A hydraulic rock drill needs a spool that connects its rear piston chamber to pressure and to return in turn, about 96 times a second at 210 bar. It runs in a 22 mm bore. Measured from the bore's rear end, a slot to the chamber surrounds the bore from 23 to 33 mm. 14 mm ports for return and pressure are centred at 8 and 48 mm. A fixed stop stands at 91 mm, and pilot oil acts on the front end there. A loose 15 mm pin, always under pressure, pushes on the spool's rear end; its face travels from 0 to 8 mm. Forward, the spool must open the slot to return; back, to pressure. 36 are needed a year.

The stop and the pin's foremost position leave 91 − 8 = 83 mm of length and 8 mm of travel.

- **Rear land:** 10 mm wide, as wide as the slot. Forward it covers 27 to 37 mm and opens 4 mm of slot to return; back, it opens 4 mm to pressure. In mid-travel it just closes the slot, so pressure is not joined to return.
- **Waist:** 12 mm thick and 29 mm long, so the pressure port stays inside it at both ends of travel. Its ring area of 267 mm² exceeds the port's 154.
- **Front land:** 25 mm long, to limit leakage between pressure and pilot oil.
- **Tail:** 12 mm thick, which leaves room for return oil.

Pilot pressure on 22 mm gives 8.0 kN against the pin's 3.7, so the spool goes back. When the pilot drains, the pin returns it.

It is turned from 16MnCr5, case-hardened for wear, and ground to 21.97 mm. The 0.03 mm of play lets it slide without much leakage.

CAD program (CadQuery, mm):

```python
"""Valve spool. Forward, its rear land opens the slot to the return; back, to the pressure in its waist. It runs in one bore only.

Z points forward, and the bore's rear end lies at z = 14; the spool is drawn in its forward position.
"""

import cadquery as cq

PORTS = {10: (1, 8), 20: (1.5, 14), 24: (1.5, 14)}  # ISO 9974 ports: pitch, length of the stud
VALVE_ENDS = (-30, 200)
SPOOL_D = 22
SPOOL_PLAY = 0.03
SPOOL_TRAVEL = 8
SPOOL_LANDS = ((41, 51), (80, 105))
SPOOL_WAIST, PILOT_LENGTH = 12, 30


def pilot_z():
    """Where the pilot pin begins, with the spool forward."""
    return VALVE_ENDS[0] + PORTS[20][1] + SPOOL_TRAVEL


(rear, waist), (neck, front) = SPOOL_LANDS
stub, land, start = SPOOL_WAIST / 2, (SPOOL_D - SPOOL_PLAY) / 2, pilot_z() + PILOT_LENGTH

result = (
    cq.Workplane("XZ")
    .polyline([
        (0, start), (stub - 1, start), (stub, start + 1),
        (stub, rear), (land, rear), (land, waist),
        (stub, waist), (stub, neck), (land, neck),
        (land, front - 0.5), (land - 0.5, front), (0, front),
    ])
    .close()
    .revolve(360, (0, 0, 0), (0, 1, 0))
)
```
